This part joins the waist and both legs of a 1.9 kg walking robot. It carries three standard servos and nothing else.

- Datum: the waist axis, at the underside of the waist servo's tabs. That output points up.
- The two hip outputs point down, 24.5 mm left and right of the waist axis and level with it fore and aft.
- Servo: case 40.3 x 20 mm, reaching 26.6 mm behind the tabs. Output axis 10.15 mm from one end. Four fixing holes on 48 x 10 mm, the nearer pair 14 mm from the axis. Tabs 2.5 mm thick.
- The lead leaves the case at the output end through a 4.8 mm wide grommet, 23 mm behind the tabs. Servo and lead must go in together.
- The torso turns 21 mm above the datum.
- Any servo may jam at 2.0 N m.
- Indoor use; 100 a year.

Three servos have to sit 24.5 mm apart, so I lay their cases side by side, running forward from the outputs. Pockets of 41 x 20.5 mm leave 4 mm of wall between them and 3.25 mm outside.

The part is one PETG plate, 76 mm wide and 16.5 mm thick, printed flat with the pockets upright, so it needs no supports. The tab screws are 12 mm long and go 9.5 mm into the plastic. A jam at 2.0 N m puts 2.0 / 0.048 = 42 N on each pair of them. The hip cases rise 26.6 - 16.5 = 10.1 mm above the top face and stay 10.9 mm below the torso.

Each pocket has a 5 mm slot at the back for grommet and lead, reaching 18 mm behind the axis. The plate itself ends at 17.5 mm, so the slots would cut its rear edge open. A bar across the back closes the frame, with 3.5 mm of plastic behind each slot.

CAD program (CadQuery, mm):

```python
"""Pelvis."""

import cadquery as cq

SIDES = {"Left": 1, "Right": -1}
LEAD_IN = 0.4
TAB_HOLES = [(x, y) for x in (-14, 34) for y in (-5, 5)]  # the standard 48 x 10 pattern
POCKET_X, POCKET_W, POCKET_DEPTH = (-10.5, 30.5), 20.5, 27  # takes cases up to 40.7 x 20
LEAD_SLOT_X, LEAD_SLOT_W = -18, 5  # grommet and lead slide down this slot as the servo goes in
TAB_PILOT = 2
MOUTH_D, MOUTH_DEPTH = 4, 2.5  # where the hip servos' front pilots come out of the top face
PELVIS_W, PELVIS_Y, PELVIS_T, PELVIS_R, HIP_X = 76, (-39, 17.5), 16.5, 5, 24.5
PELVIS_BAR_HALF, PELVIS_BAR_Y = 27, 21.5  # closes the frame behind the three lead slots


def seat(origin, z_dir):
    return cq.Plane(origin=origin, xDir=(0, -1, 0), normal=z_dir)


def servo_pocket(body, place, pilot_depth):
    """The servo's pocket with its lead-in, the slot for its grommet and lead, and four pilots for the tab screws."""
    x0, x1 = POCKET_X
    length, middle = x1 - x0, (x0 + x1) / 2
    pocket = cq.Workplane(place).center(middle, 0).rect(length, POCKET_W).extrude(-POCKET_DEPTH)
    slot = (
        cq.Workplane(place)
        .center((LEAD_SLOT_X + x0) / 2, 0)
        .rect(x0 - LEAD_SLOT_X, LEAD_SLOT_W)
        .extrude(-POCKET_DEPTH)
    )
    pilots = cq.Workplane(place).pushPoints(TAB_HOLES).circle(TAB_PILOT / 2).extrude(-pilot_depth)
    rim = (
        cq.Workplane(place)
        .center(middle, 0)
        .rect(length + 2 * LEAD_IN, POCKET_W + 2 * LEAD_IN)
        .workplane(offset=-LEAD_IN)
        .rect(length, POCKET_W)
        .loft(ruled=True)
    )
    return body.cut(pocket).cut(slot).cut(pilots).cut(rim)


def pilot_mouths(place, thickness, holes):
    return (
        cq.Workplane(place)
        .workplane(offset=-thickness)
        .pushPoints(holes)
        .circle(MOUTH_D / 2)
        .extrude(MOUTH_DEPTH)
    )


WAIST_SEAT = seat((0, 0, 0), (0, 0, 1))


def yaw_seat(s):
    return seat((s * HIP_X, 0, -PELVIS_T), (0, 0, -1))


half, (front, back) = PELVIS_BAR_HALF, PELVIS_Y
root = PELVIS_W / 2 - PELVIS_R

bar = (
    cq.Workplane("XY")
    .polyline([(-root, back), (root, back), (half, PELVIS_BAR_Y), (-half, PELVIS_BAR_Y)])
    .close()
    .extrude(-PELVIS_T)
    .edges("|Z and >Y")
    .fillet(3)
)
pelvis = (
    cq.Workplane("XY")
    .center(0, (front + back) / 2)
    .rect(PELVIS_W, back - front)
    .extrude(-PELVIS_T)
    .edges("|Z")
    .fillet(PELVIS_R)
    .union(bar)
)

for place in (WAIST_SEAT, yaw_seat(1), yaw_seat(-1)):
    pelvis = servo_pocket(pelvis, place, PELVIS_T)
for s in SIDES.values():
    pelvis = pelvis.cut(pilot_mouths(yaw_seat(s), PELVIS_T, TAB_HOLES[2:]))

result = pelvis
```
